An operator sometimes has to lift the near end of a conveyor by hand. Its side is a smooth plate with nothing to hold. This part gives the hand a hold.

Datum: the side plate's top edge, and the midpoint between two M5 threads in the plate.

- The threads are 24 mm apart and 16 mm below the top edge; the plate is 8 mm thick.
- The plate's lower edge here is 48 mm below the top edge; from 16 mm right of the datum it drops further.
- On the plate's face, a knob's neck begins 29 mm to the left and a bolt head 35 mm to the right. The knob's head is wider: 10 mm off the face, it reaches to 20 mm left.
- Behind the plate runs the belt. Its edge is 14 mm in from the plate's outer face; its underside is 59 mm below the top edge at the datum, and lower to the left.
- Nothing may stand above the plate, where dumplings travel.
- Lifting force: up to 150 N.
- Wiped daily, in a damp room. Forty a year.

Fingers need an edge to pull up on, so the part is an angle: an upright on the plate and a lip that turns outward at the bottom. The lip lies 62 mm below the top edge. That is below the plate over most of the lip's width, so fingers can reach under it. Fingertips that go 38 mm in from the lip's tip meet the belt, so the belt must be stopped before anyone lifts.

With 150 N at the lip's tip, about 22.5 mm out, the upright sees 3,375 N mm. It is 44 mm wide and 3 mm thick, and 33 mm of that width remain at the screw holes. Their section modulus, less the rounded edges, is 48.5 mm³, so the stress is 70 MPa, low for stainless 304. The 44 mm also fits between the knob's neck and the bolt; the left edge passes 7 mm behind the knob's head.

The upright ends 4 mm below the plate's top edge, out of the dumplings' way. Two 5.5 mm holes match the threads. Laser cutting, edge rounding and one bend make it, with a 3 mm inside radius.

A hand pulls on the lip with up to 150 N, and square corners and sharp laser-cut edges would cut into it. So the lip's two free corners have a 6 mm radius and its edges a 1 mm one, which runs on up the upright's sides.

The part in build123d (millimetres):

```python
"""Belt lug.

Drawn where it stands in the machine: the brief's datum, on the plate's outer face, is at (544, -124, 842). x points right, y into the plate and z up.
"""

from build123d import *

UP = (0, 0, 1)
RIGHT = (1, 0, 0)
BACK = (0, 1, 0)
FRONT = (0, -1, 0)
CUT = Mode.SUBTRACT
HOME = Location()
CLEARANCE = {3: 3.4, 4: 4.5, 5: 5.5, 6: 6.6, 8: 9, 10: 11, 12: 13.5, 16: 17.5}  # ISO 273, medium


def aim(point, way, x_dir=None):
    """The place at a point whose z looks along way; on a lying axis x points up."""
    return Location(Plane(point, x_dir or (UP if abs(Vector(way).Z) < 0.5 else RIGHT), way))


def copies(piece, *numbers):
    """Names of copies: copies("Pin", 3) gives 1 to 3, copies("Pin", 4, 6) gives 4 to 6."""
    return [f"{piece}-{n}" for n in range(numbers[0] if len(numbers) > 1 else 1, numbers[-1] + 1)]


class Screws:
    """A pattern of like screws: the way their heads face, and the points on which the heads bear, repeated in each of the frames."""
    patterns = []
    styles = {"cap": ("Cap screw", "ISO4762"), "button": ("Button screw", "ISO7380"), "hex": ("Hex bolt", "ISO4017"), "set": ("Set screw", "ISO4026")}

    def __init__(self, style, d, length, way, points, frames=(HOME,), body="frame"):
        self.style, self.d, self.length, self.body = style, d, length, body
        self.piece, self.standard = (f"{word} M{d}x{length}" for word in self.styles[style])
        self.local = [aim(point, way) for point in points]
        self.places = [frame * place for frame in frames for place in self.local]
        before = len(self.all_of(self.piece))
        self.names = copies(self.piece, before + 1, before + len(self.places))
        self.patterns.append(self)

    @classmethod
    def all_of(cls, piece):
        return [place for pattern in cls.patterns if pattern.piece == piece for place in pattern.places]


def across(axis, at):
    """The plane across an axis. Its coordinates are (y, z), (x, z) or (x, y)."""
    return {"x": Plane.YZ.offset(at), "y": Plane.XZ.offset(-at), "z": Plane.XY.offset(at)}[axis]


def outline_on(plane, outline):
    """A polygon; a third number at a corner is its radius."""
    with BuildSketch() as sketch:
        Polygon(*[corner[:2] for corner in outline], align=None)
        for radius in sorted({corner[2] for corner in outline if len(corner) > 2 and corner[2]}):
            corners = [Vector(corner[:2]) for corner in outline if corner[2:] == (radius,)]
            fillet([v for v in sketch.vertices() if any((Vector(v) - c).length < 1e-4 for c in corners)], radius)
    return plane * sketch.sketch


def prism(axis, start, end, outline, mode=Mode.ADD):
    extrude(outline_on(across(axis, start), outline), amount=end - start, dir={"x": RIGHT, "y": BACK, "z": UP}[axis], mode=mode)


def sunk(places, d, depth, above=0):
    with Locations(*[place * Pos(0, 0, (above - depth) / 2) for place in places]):
        Cylinder(d / 2, depth + above, mode=CUT)


def clear(*patterns, frame=HOME):
    """Clearance holes for screw patterns; frame is the piece's place among them."""
    for screws in patterns:
        sunk([frame.inverse() * place for place in screws.local], CLEARANCE[screws.d], screws.length)


def strip(line, t, radius=None):
    """The section of a folded strip, t thick to the left of a line; its inside radius is t unless one is given."""
    radius = radius or t
    points = [Vector(point) for point in line]
    ways = [(b - a).normalized() for a, b in zip(points, points[1:])]
    face, back = [], []
    for point, before, after in zip(points, [ways[0], *ways], [*ways, ways[-1]]):
        turn = before.cross(after).Z
        other = point + Vector(UP).cross(before + after) * (t / (1 + before.dot(after)))
        radii = (0, 0) if abs(turn) < 1e-6 else (radius + t, radius) if turn > 0 else (radius, radius + t)
        face.append((point.X, point.Y, radii[0]))
        back.append((other.X, other.Y, radii[1]))
    return face + back[::-1]


def folded(axis, start, end, line, t, radius=None):
    prism(axis, start, end, strip(line, t, radius))


FRAME_IN = 116
FRAME_T = 8
FRAME_OUT = FRAME_IN + FRAME_T
BELT_Z = 822
BELT_LUG, BELT_LUG_T = (522, 566, 780, 838), 3
LIP_CORNER, LIP_EDGE = 6, 1  # radii, for the hand that pulls on the lip
BELT_LUG_SCREWS = Screws("button", 5, 10, FRONT, [(x, -FRAME_OUT - BELT_LUG_T, BELT_Z + 4) for x in (532, 556)])

left, right, low, top = BELT_LUG
with BuildPart() as lug:
    folded("x", left, right, [(-FRAME_OUT - 24, low), (-FRAME_OUT, low), (-FRAME_OUT, top)], BELT_LUG_T)
    fillet(lug.edges().filter_by(Axis.Z).group_by(Axis.Y)[0], LIP_CORNER)
    fillet(lug.edges().filter_by(Axis.X).group_by(Axis.Y)[0], LIP_EDGE)  # runs on round the corners and up the upright's sides
    clear(BELT_LUG_SCREWS)

result = lug.part
```
